- Job: the core of a micro servo's case, between two covers. It holds motor, angle sensor and gear axles.
- Datum: centre of the lower joint face, X toward the motor, Z up. The upper joint is at z 11.1.
- Envelope: a 23 x 12 mm opening.
- Output axle at x -5.5: 1.46 mm, turning, its flange resting at z 12.1; 39 N sideways, 40 N down.
- Fixed gear pin at x 0.5: 1.2 mm, from z 7.8 up. Its first gear, 8.97 mm across, rests at z 11.55.
- Motor at x 6.05: 8.5 x 12 mm, face at z 10.7, nose 3.4 mm; a 0.9 mm hole 2.9 mm toward +X sets its angle.
- Sensor, 8 x 8 x 3.5 mm with its four corners cut by 1.6 mm, hangs from z 10.7 on the output axis.
- Board, 19 x 9 x 0.8 mm about x 0.5, top at z -1.65; its corners are cut by 1.6 mm at the wire end and 2.5 mm at the other. Three 1.2 mm wires leave at -X, centred at z -1.4.
- Four 1.2 mm screws pass at (±9.9, ±4.4).
- 60,000 a year, -20 to 60 C.

The axle positions decide the gear meshes, so one piece holds all three. I mould it in PA6-GF30, with the deck's seats cored small and reamed together: 1.50 mm for the turning axle, 1.19 mm to grip the pin, and 3.42 mm for the motor's nose.

The deck is 0.9 mm thick, with a shallow well for the first gear. A boss raises the axle's journal to 1.4 mm long; 39 N then gives 39 / (1.46 x 1.3) = 21 MPa. The pin's seat is 3.75 mm deep.

Draft of 0.5 degrees widens the body from 22.5 x 11.5 mm at the top to 22.7 x 11.7 mm at the bottom, still inside the opening. A 0.8 mm stud enters the motor's hole, so it seats one way round. Ribs key the sensor. Four pegs locate the lower cover; the two at the wire end run on to seat the board. A barbed tongue presses on the wires.

The part in FreeCAD (millimetres):

```python
"""Middle case. Origin: the middle of the face that lies on the bottom cover; the Z_ sizes count from 5 mm below it. stock is what the mould leaves in the deck's seats."""

import FreeCAD as App
import Part
from FreeCAD import Vector
from math import copysign, radians, sqrt, tan

LENGTH, WIDTH, CORNER_R = 22.5, 11.5, 1.0
WALL, INSIDE_R = 0.9, 0.2
DRAFT, BOSS_DRAFT = 0.5, 1.0
EDGE_R = 0.3
SEAM_BREAK = 0.1
Z_LOW_SEAM = 5.0
Z_HIGH_SEAM = 16.1
SLOPE = tan(radians(DRAFT))
FLARE = (Z_HIGH_SEAM - Z_LOW_SEAM) * SLOPE  # the draft adds this to each side at the low seam
SCREW_X = 9.9
SCREW_Y = 4.4
SCREW_HOLE_D = 1.3
POST_R = 1.55
PEG_X, PEG_Y, PEG_H, LIP_PLAY, LEAD_IN = 7.5, 4.15, 1.0, 0.05, 0.15
Z_DECK, Z_WELL, DECK_T, THRUST_D, JOURNAL_BOSS_D, TIP_ROOM = 16.6, 16.4, 0.9, 2.2, 3.2, 0.15
BAY_END_X = 2.3
BOARD_PEG_X, BOARD_KEY_TAPER = -7.0, 8


def centres(pinion, wheel):
    return MODULE * (pinion + wheel) / 2


MODULE = 0.3
SHIFT = 0.55
MOTOR_TEETH, FIRST_TEETH = 8, 29
PINION_TEETH, WHEEL_TEETH = 9, 31
FIRST_TIP_D = MODULE * (FIRST_TEETH + 2 - 2 * SHIFT)
OUTPUT_X = -5.5
PIN_X = OUTPUT_X + centres(PINION_TEETH, WHEEL_TEETH)
MOTOR_X = PIN_X + centres(MOTOR_TEETH, FIRST_TEETH)
FIRST_FACE = 0.6
PIN_FLOAT = 0.2
FACE_GAP = 0.15
Z_GEAR_1 = Z_WELL + FACE_GAP
Z_GEAR_2 = Z_GEAR_1 + FIRST_FACE + PIN_FLOAT + FACE_GAP
BORE_BREAK = 0.1
NYLON_PRESS = 0.01
SLIP = 0.02
PIN_D = 1.2
Z_PIN = 12.8
PIN_BOSS_D = 2.8
SHAFT_BORE = 1.5
FLANGE_T = 0.4
Z_FLANGE = Z_GEAR_2 - FLANGE_T
Z_UNDER_DECK = Z_DECK - DECK_T
MOTOR_D = 8.5
MOTOR_L = 12.0
NOSE_D = 3.4
MOTOR_PLAY = 0.1
CLOCK_R, CLOCK_D, CLOCK_H = 2.9, 0.9, 0.5
POT_W = 8.0
KEY_W, KEY_H, KEY_PITCH, KEY_SPAN = 0.55, 2.5, 2.0, POT_W + 0.15
JOURNAL, PIN_SEAT = (OUTPUT_X, SHAFT_BORE, Z_FLANGE, Z_UNDER_DECK), (PIN_X, PIN_D - NYLON_PRESS, Z_GEAR_1, Z_PIN)
BOARD_X, BOARD_L, BOARD_W, BOARD_T, BOARD_CORNERS = 0.5, 19.0, 9.0, 0.8, (1.6, 2.5)
PAD_T = 0.5
PAD_SQUEEZE = 0.15
Z_BOARD = Z_UNDER_DECK - MOTOR_L - (PAD_T - PAD_SQUEEZE) - BOARD_T
WIRE_D, Z_LEAD = 1.2, 3.6
NOTCH_W = 3 * WIRE_D + 0.2
LEAD_SQUEEZE = 0.15
BARB_W = 0.3
BARB_H = 0.15
SCREWS = [(x, y) for x in (-SCREW_X, SCREW_X) for y in (-SCREW_Y, SCREW_Y)]
UP, DOWN = Vector(0, 0, 1), Vector(0, 0, -1)


def edges_at(shape, z):
    return [e for e in shape.Edges if abs(e.CenterOfMass.z - z) < 1e-3]


def box(x, y, z, length, width, height):
    """A box that stands on height z, centred on (x, y)."""
    return Part.makeBox(length, width, height, Vector(x - length / 2, y - width / 2, z))


def rounded(corners):
    """The edges of a closed outline with square corners (x, y, radius); the last edge closes it."""
    rounds = []
    for i, (x, y, r) in enumerate(corners):
        corner = Vector(x, y, 0)
        before, after = corners[i - 1], corners[(i + 1) % len(corners)]
        back = (Vector(before[0], before[1], 0) - corner).normalize()
        ahead = (Vector(after[0], after[1], 0) - corner).normalize()
        middle = corner + (back + ahead) * (r * (1 - sqrt(0.5)))
        rounds.append((r, corner + back * r, middle, corner + ahead * r))
    edges = []
    for i, (r, start, middle, end) in enumerate(rounds):
        if r > 0:
            edges.append(Part.Arc(start, middle, end).toShape())
        edges.append(Part.LineSegment(end, rounds[(i + 1) % len(rounds)][1]).toShape())
    return edges


def rounded_rectangle(x, y, length, width, r):
    a, b = length / 2, width / 2
    return Part.Wire(rounded([(x - a, y - b, r), (x - a, y + b, r), (x + a, y + b, r), (x + a, y - b, r)]))


def case_outline(grow=0.0):
    return rounded_rectangle(0, 0, LENGTH + 2 * grow, WIDTH + 2 * grow, CORNER_R + grow)


def room_end(grow=0.0):
    """The corners of the room at the cable end, round its two screw posts."""
    post_r, edge_r = POST_R - grow, EDGE_R + grow
    x, y = LENGTH / 2 - WALL + grow, WIDTH / 2 - WALL + grow
    post_x, post_y = SCREW_X - post_r, SCREW_Y - post_r
    return [(-post_x, -y, edge_r), (-post_x, -post_y, post_r), (-x, -post_y, edge_r),
            (-x, post_y, edge_r), (-post_x, post_y, post_r), (-post_x, y, edge_r)]


def room_outline(grow=0.0):
    """The inside of the case, between its walls and the four screw posts."""
    end = room_end(grow)
    return Part.Wire(rounded(end + [(-x, -y, r) for x, y, r in end]))


def peg_corners(x, grow=0.0):
    """What lies beyond the inner corners of the two pegs that start at x, toward their end of the case."""
    size = 2 * (SCREW_Y + grow)
    return [rounded_rectangle(x + copysign(SCREW_Y, x), side * (PEG_Y + SCREW_Y), size, size, EDGE_R + grow) for side in (-1, 1)]


def bay_outline(inset=0.0):
    """The sensor bay without its pegs, with rounded corners where it ends at the motor's sleeve."""
    end_x, edge_r = BAY_END_X - inset, EDGE_R - inset
    side_y = WIDTH / 2 - WALL + FLARE - inset
    sleeve_r = pocket_r + WALL + inset
    motor = Vector(MOTOR_X, 0, 0)
    x = BAY_END_X - EDGE_R
    y = sqrt((sleeve_r + edge_r) ** 2 - (MOTOR_X - x) ** 2)
    centre = Vector(x, y, 0)
    inward = (motor - centre).normalize()
    start = Vector(end_x, y, 0)
    middle = centre + (inward + Vector(1, 0, 0)).normalize() * edge_r
    touch = centre + inward * edge_r
    start_2, middle_2, touch_2 = [Vector(p.x, -p.y, 0) for p in (start, middle, touch)]
    edges = rounded([(end_x, -y, 0), (end_x, -side_y, edge_r)] + room_end(FLARE - inset)
                    + [(end_x, side_y, edge_r), (end_x, y, 0)])[:-1]
    edges += [Part.Arc(start, middle, touch).toShape(),
              Part.Arc(touch, Vector(MOTOR_X - sleeve_r, 0, 0), touch_2).toShape(),
              Part.Arc(touch_2, middle_2, start_2).toShape()]
    return Part.Wire(edges)


def board_outline(grow=0.0):
    """The board's outline, with play toward the cable end; the corners are cut to pass the screw posts."""
    near, far = [cut + (2 - sqrt(2)) * grow for cut in BOARD_CORNERS]
    x, y = BOARD_L / 2 + grow, BOARD_W / 2 + grow
    corners = [(-x, near - y), (near - x, -y), (x - far, -y), (x, far - y), (x, y - far), (x - far, y), (near - x, y), (-x, y - near)]
    return Part.makePolygon([Vector(BOARD_X - 2 * LIP_PLAY + px, py, 0) for px, py in corners + corners[:1]])


def drafted(foot, tip, z, height):
    """A prism with drafted sides, from the outline foot at height z, up or down to the outline tip."""
    return Part.makeLoft([foot.translated(Vector(0, 0, z)), tip.translated(Vector(0, 0, z + height))], True, True)


def prism(outline, z, height):
    return Part.Face(outline.translated(Vector(0, 0, z))).extrude(Vector(0, 0, height))


def countersunk(x, z, way, radius, sink_r, depth):
    """A hole from height z, up or down, with a 90 degree countersink."""
    base = Vector(x, 0, z)
    return Part.makeCylinder(radius, depth, base, way).fuse(Part.makeCone(sink_r, 0, sink_r, base, way))


stock = 0.0

height, depth = Z_HIGH_SEAM - Z_LOW_SEAM, Z_UNDER_DECK - Z_LOW_SEAM
pocket_r = (MOTOR_D + MOTOR_PLAY) / 2 + depth * SLOPE
case = drafted(case_outline(FLARE), case_outline(), 0, height)
case = case.makeChamfer(SEAM_BREAK, edges_at(case, height))

# The gear deck stands up into the top cover and locates it
deck = prism(room_outline(-LIP_PLAY), height, Z_DECK - Z_HIGH_SEAM)
deck = deck.makeChamfer(LEAD_IN, edges_at(deck, Z_DECK - Z_LOW_SEAM))

# Boss that the sensor shaft's flange bears on, and a well across the deck for the first wheel, with that gear's boss
journal_boss = Part.makeCylinder(JOURNAL_BOSS_D / 2, Z_FLANGE - Z_DECK, Vector(OUTPUT_X, 0, Z_DECK - Z_LOW_SEAM))
case = case.fuse(deck).fuse(journal_boss)
case = case.cut(box(PIN_X, 0, Z_WELL - Z_LOW_SEAM, FIRST_TIP_D + 2 * TIP_ROOM, WIDTH, DECK_T))
case = case.fuse(Part.makeCylinder(THRUST_D / 2, Z_GEAR_1 - Z_WELL, Vector(PIN_X, 0, Z_WELL - Z_LOW_SEAM)))

# Sensor bay, up to the motor's sleeve
inset = depth * SLOPE
bay = drafted(bay_outline(), bay_outline(inset), 0, depth)
for foot, tip in zip(peg_corners(BOARD_PEG_X), peg_corners(BOARD_PEG_X, inset)):
    bay = bay.cut(drafted(foot, tip, 0, depth))
case = case.cut(bay)

# Ribs that, with the two near pegs, key the potentiometer; they have a lead-in, and play that lets the sensor shaft centre it before its glue sets
z_key = depth - KEY_H
bars = [box(OUTPUT_X + KEY_PITCH / 2, 0, z_key, KEY_W, WIDTH - WALL, KEY_H)]
bars += [box(OUTPUT_X, side * KEY_PITCH / 2, z_key, WIDTH - WALL, KEY_W, KEY_H) for side in (-1, 1)]
span = box(OUTPUT_X, 0, z_key, KEY_SPAN, KEY_SPAN, KEY_H)
ribs = []
for bar in bars:
    for rib in bar.cut(span).Solids:
        key_feet = [e for e in edges_at(rib, z_key)
                    if abs(max(abs(e.CenterOfMass.x - OUTPUT_X), abs(e.CenterOfMass.y)) - KEY_SPAN / 2) < 1e-3]
        ribs.append(rib.makeChamfer(EDGE_R, key_feet))
case = case.fuse(ribs)

# Boss of the gear pin, and the motor's pocket, with a stud that lets the motor seat one way round only
boss_slope = tan(radians(BOSS_DRAFT))
boss_h = Z_UNDER_DECK - (Z_PIN - WALL)
pin_boss = Part.makeCone(PIN_BOSS_D / 2, PIN_BOSS_D / 2 - boss_h * boss_slope, boss_h, Vector(PIN_X, 0, depth), DOWN)
pocket = Part.makeCone(pocket_r, pocket_r - depth * SLOPE, depth, Vector(MOTOR_X, 0, 0))
pocket = pocket.makeFillet(INSIDE_R, edges_at(pocket, depth))
stud_r = CLOCK_D / 2 - LIP_PLAY
stud = Part.makeCone(stud_r, stud_r - CLOCK_H * boss_slope, CLOCK_H, Vector(MOTOR_X + CLOCK_R, 0, depth), DOWN)
stud = stud.makeFillet(INSIDE_R, edges_at(stud, depth - CLOCK_H))
case = case.fuse(pin_boss).cut(pocket).fuse(stud)

# Pegs that locate the bottom cover
peg_grow = FLARE - LIP_PLAY
pegs = []
for corner in peg_corners(PEG_X):
    peg = prism(room_outline(peg_grow), 0, -PEG_H).common(prism(corner, 0, -PEG_H)).Solids[0]
    pegs.append(peg.makeChamfer(LEAD_IN, edges_at(peg, -PEG_H)))

# The two at the cable end reach down to seat the board, and key its cut corners against a pull on the lead
z_seat = Z_BOARD + BOARD_T - Z_LOW_SEAM
for corner in peg_corners(BOARD_PEG_X):
    pegs.append(prism(room_outline(peg_grow), 0, z_seat).common(prism(corner, 0, z_seat)).Solids[0])
case = case.fuse(pegs)
inset = BOARD_T * tan(radians(BOARD_KEY_TAPER))
key_x = BOARD_X - BOARD_L / 2 + BOARD_CORNERS[0]
room = drafted(room_outline(peg_grow), room_outline(peg_grow - inset), z_seat, -BOARD_T)
board = drafted(board_outline(), board_outline(inset), z_seat, -BOARD_T)
for foot, tip in zip(peg_corners(key_x), peg_corners(key_x, -inset)):
    case = case.fuse(room.common(drafted(foot, tip, z_seat, -BOARD_T)).cut(board).Solids[0])

# Tongue that squeezes the lead in its notch, with two barbs that bite into the insulation
wall_x, z_tongue = (WALL - LENGTH) / 2 - FLARE, Z_LEAD + WIRE_D / 2 - LEAD_SQUEEZE - Z_LOW_SEAM
tongue_w = NOTCH_W - 2 * LIP_PLAY
tongue = [box(wall_x, 0, z_tongue, WALL, tongue_w, -z_tongue)]
for side in (-1, 1):
    x = wall_x + side * (WALL - BARB_W) / 2
    profile = [(x + BARB_W / 2, z_tongue), (x - BARB_W / 2, z_tongue),
               (x - BARB_W / 6, z_tongue - BARB_H), (x + BARB_W / 6, z_tongue - BARB_H)]
    barb = Part.makePolygon([Vector(px, -tongue_w / 2, pz) for px, pz in profile + profile[:1]])
    tongue.append(Part.Face(barb).extrude(Vector(0, tongue_w, 0)))
case = case.fuse(tongue)

# Holes for the motor's nose, the sensor shaft, the gear pin and the case screws
holes = [countersunk(MOTOR_X, depth, UP, (NOSE_D + SLIP - stock) / 2, NOSE_D / 2 + LEAD_IN, DECK_T)]
for x, diameter, top, bottom in (JOURNAL, PIN_SEAT):
    holes.append(countersunk(x, top - Z_LOW_SEAM, DOWN, (diameter - stock) / 2, diameter / 2 + BORE_BREAK, top - bottom))
for x, y in SCREWS:
    holes.append(Part.makeCone(SCREW_HOLE_D / 2 + FLARE, SCREW_HOLE_D / 2, height, Vector(x, y, 0)))
case = case.cut(holes)

result = case.removeSplitter()
Part.show(result)
```
